This part joins a robot's forearm reducer to the wrist fork and turns with both. Heights count from the reducer's output face.
- Reducer: output ring Ø90 with twelve M3 clearance holes on Ø82. A Ø68 spigot stands 4 mm proud, with a cable-sleeve rim, Ø67 x 2, lying on it that must be kept in place.
- Fork: its face lies at 75 mm. It has a Ø64 seat 3.5 mm deep, six M5 threads on Ø52 in the seat's floor, and a 5 mm dowel at radius 26, midway between two of them.
- A rubber shaft seal for Ø90 runs at 5 to 6.5 mm.
- Cables pass along the axis and need a Ø28 way.
- The fixed housing round the seal has a 3 mm wide zero notch. The tube needs one to match, on the same side as the dowel.
- Loads: 204 Nm bending, 50 Nm torsion.
- Splash and dust must not enter at the fork joint.
- 300 a year.

Everything here is round about one axis, so I turn it from 6061-T6 bar and drill it. The rear flange is Ø90 x 11. It takes the twelve M3 threads, blind, and its rim is the seal's running track. Bare, that rim is too soft: 6061-T6 has about 95 HB, and a lip seal needs a track of at least 30 HRC, about 285 HB, or dust in the lip wears a groove and the seal leaks. So I have the rim hard-anodised, 0.05 mm thick, and polished to Ra 0.2 to 0.5 without spiral marks, with the fits and threads masked. The coat has about 400 HV, where 30 HRC is about 300 HV. Half of its thickness grows outward, which adds 0.05 mm to the diameter, so the rim is turned to Ø89.9 first and finishes within Ø90 h11. A Ø68 recess 6.1 mm deep fits the reducer's spigot and shuts in the 2 mm sleeve rim with 0.1 mm to spare.

The body is Ø80 with a Ø64 bore. The bore lets the M5 heads, which reach Ø60.5, go in from the rear. At 204 Nm the 8 mm wall sees 204,000/29,700 = 7 MPa.

The front end closes to the Ø28 cable way. With its 3 mm spigot this end is 11 mm thick under the six screws. A face groove outside the spigot holds a 70 x 1.5 O-ring. A shallow notch in the body, just in front of the flange, marks zero.

CAD program (build123d, mm):

```python
"""Forearm tube."""

import math
from collections import namedtuple
from build123d import *

FOREARM = 411
FIT = 0.04
MARK_W = 3  # each joint has a pair of notches, which a key of this width lines up at zero
LEAD_IN = 0.5  # chamfer at each seat
REAM_STOCK = 0.2
CORD, CORD_W, CORD_DEPTH = 1.5, 2, 1.2  # an O-ring and its groove: 20% squeeze, 74% fill
THREAD_PITCH = {3: 0.5, 4: 0.7, 5: 0.8, 6: 1, 8: 1.25, 10: 1.5, 12: 1.75}
CLEARANCE = {3: 3.4, 4: 4.5, 5: 5.5, 6: 6.6, 8: 9, 10: 11}
Reducer = namedtuple("Reducer", "flange thick circle count screw body rear rear_l length proud output out_circle out_count out_screw out_depth cup grams")
WAVE_20 = Reducer(90, 14, 62, 8, 4, 70, 52, 6, 32, 4, 68, 82, 12, 3, 8, 50, 1150)
COLLAR_X = -137
J4_X = -94
TUBE_D = 80
TUBE_BORE, TUBE_END, TUBE_SPIGOT, TUBE_SPIGOT_L, TUBE_WAY = 64, 8, 64, 3, 28
SLEEVE_RIM = 2
FORK_END = 210
CUT = Mode.SUBTRACT


def flipped(plane):
    return Plane(plane.origin, x_dir=plane.x_dir, z_dir=-plane.z_dir)


def moved(plane, at, angle=0):
    """The same plane, with its origin at this spot and its x turned."""
    return Plane(plane.location * Pos(*at) * Rot(0, 0, angle))


def polar(r, degrees):
    return r * math.cos(math.radians(degrees)), r * math.sin(math.radians(degrees))


def circle_of(count, d, start=None):
    """A bolt circle; unless a start is given, its holes straddle the x axis."""
    return [polar(d / 2, (180 / count if start is None else start) + 360 * k / count) for k in range(count)]


def outline(corners, plane=Plane.XY):
    """A face from its corners; a third number rounds that corner, or chamfers it if negative."""
    spots, ends, edges = [Vector(*c[:2]) for c in corners], [], []
    for k, corner in enumerate(corners):
        p, r = spots[k], corner[2] if len(corner) > 2 else 0
        a, b = (spots[k - 1] - p).normalized(), (spots[(k + 1) % len(spots)] - p).normalized()
        half = math.acos(max(-1, a.dot(b))) / 2
        back = r / math.tan(half) if r > 0 else -r
        ends.append((p + a * back, p + b * back))
        if r > 0:
            edges.append(Edge.make_three_point_arc(ends[-1][0], p + (a + b).normalized() * (r / math.sin(half) - r), ends[-1][1]))
        elif r < 0:
            edges.append(Edge.make_line(*ends[-1]))
    edges += [Edge.make_line(a[1], b[0]) for a, b in zip(ends, ends[1:] + ends[:1]) if (a[1] - b[0]).length > 1e-6]
    face = Face(Wire(edges))
    return plane * (face if face.normal_at().Z > 0 else -face)


def spin(profile, plane=Plane.XY, mode=Mode.ADD):
    """Revolves a profile of (radius, height) about the plane's normal."""
    revolve(outline(profile, Plane(plane.origin, x_dir=plane.x_dir, z_dir=-plane.y_dir)), Axis(plane.origin, plane.z_dir), mode=mode)


def ring(bore, d, start, end):
    return [(bore / 2, start), (d / 2, start), (d / 2, end), (bore / 2, end)]


def rods(d, start, end, plane=Plane.XY, at=((0, 0),), mode=Mode.ADD, taper=0):
    with BuildSketch(plane.offset(start)) as sketch:
        with Locations(*at):
            Circle(d / 2)
    extrude(sketch.sketch, end - start, mode=mode, taper=taper)


Holes = namedtuple("Holes", "plane at d depth kind drilled")
Seat = namedtuple("Seat", "plane steps")  # steps: diameter, depth from the mouth, and whether it is a fit
Groove = namedtuple("Groove", "plane bore")  # in a face, for an O-ring of this bore
Mark = namedtuple("Mark", "plane depth length")  # a zero notch, which runs out along x


def drilled(plane, at, d, depth, kind="through"):
    """kind: through, blind, flat, ream or ream through."""
    return Holes(plane, at, d, depth, kind, depth + 1 if kind == "ream" else depth)


def tapped(plane, at, m, depth, through=False):
    return Holes(plane, at, m, depth, "tap", depth if through else depth + math.ceil(3 * THREAD_PITCH[m]))


def core_size(holes):
    """What is drilled ahead of the tap or reamer."""
    if holes.kind == "tap":
        return round(holes.d - THREAD_PITCH[holes.d] + 0.01, 1)
    return holes.d - REAM_STOCK if holes.kind.startswith("ream") else holes.d


def machine(*features):
    for f in features:
        if isinstance(f, Seat):
            profile, top = [(0, 0)], 0
            for d, depth, fit in f.steps:
                profile += [(d / 2 + LEAD_IN, top), (d / 2, top - LEAD_IN)] if fit else [(d / 2, top)]
                profile.append((d / 2, top := -depth))
            spin(profile + [(0, top)], f.plane, CUT)
        elif isinstance(f, Groove):
            spin(ring(f.bore + CORD - CORD_W, f.bore + CORD + CORD_W, -CORD_DEPTH, 0), f.plane, CUT)
        elif isinstance(f, Mark):
            with BuildSketch(moved(f.plane, (f.length / 2, 0))) as notch:
                SlotCenterToCenter(f.length, MARK_W)
            extrude(notch.sketch, -f.depth, mode=CUT)
        else:
            rods(f.d, -f.depth, 0, f.plane, f.at, CUT)
            if f.drilled > f.depth:
                rods(core_size(f), -f.drilled, -f.depth, f.plane, f.at, CUT)


def output_holes(g):
    return circle_of(g.out_count, g.out_circle)


UNDERSIDE = flipped(Plane.XY)
TUBE_L, TUBE_FLANGE = FOREARM - FORK_END + J4_X - WAVE_20.length, J4_X - WAVE_20.length - COLLAR_X
TUBE_SCREWS, TUBE_DOWEL, TUBE_STEP = circle_of(6, 52), [(26, 0)], WAVE_20.proud + SLEEVE_RIM + 0.1
# The flange's rim is the seal's track: hard-anodised 0.05 thick and polished, and drawn at its finished size, 90 h11
TUBE_PROFILE = [(WAVE_20.output / 2, 0, -LEAD_IN), (WAVE_20.flange / 2, 0, -1), (WAVE_20.flange / 2, TUBE_FLANGE, -LEAD_IN),
                (TUBE_D / 2, TUBE_FLANGE), (TUBE_D / 2, TUBE_L, -LEAD_IN), (TUBE_SPIGOT / 2 - FIT / 2, TUBE_L),
                (TUBE_SPIGOT / 2 - FIT / 2, TUBE_L + TUBE_SPIGOT_L, -LEAD_IN), (TUBE_WAY / 2, TUBE_L + TUBE_SPIGOT_L, -1),
                (TUBE_WAY / 2, TUBE_L - TUBE_END, -1), (TUBE_BORE / 2, TUBE_L - TUBE_END), (TUBE_BORE / 2, TUBE_STEP),
                (WAVE_20.output / 2, TUBE_STEP)]
TUBE_GROOVE = Groove(Plane.XY.offset(TUBE_L), TUBE_SPIGOT + 6)
TUBE_REAR_HOLES = tapped(UNDERSIDE, output_holes(WAVE_20), WAVE_20.out_screw, 7)
TUBE_FRONT_HOLES = drilled(Plane.XY.offset(TUBE_L + TUBE_SPIGOT_L), TUBE_SCREWS, CLEARANCE[5], TUBE_END + TUBE_SPIGOT_L)
TUBE_DOWEL_HOLE = drilled(Plane.XY.offset(TUBE_L + TUBE_SPIGOT_L), TUBE_DOWEL, 5, 6, "ream")
TUBE_MARK = Mark(Plane((TUBE_D / 2, 0, TUBE_FLANGE + 3), x_dir=(0, 0, 1), z_dir=(1, 0, 0)), 1, 8)

with BuildPart() as tube:
    spin(TUBE_PROFILE)
    machine(TUBE_REAR_HOLES, TUBE_FRONT_HOLES, TUBE_DOWEL_HOLE, TUBE_GROOVE, TUBE_MARK)

result = tube.part
```
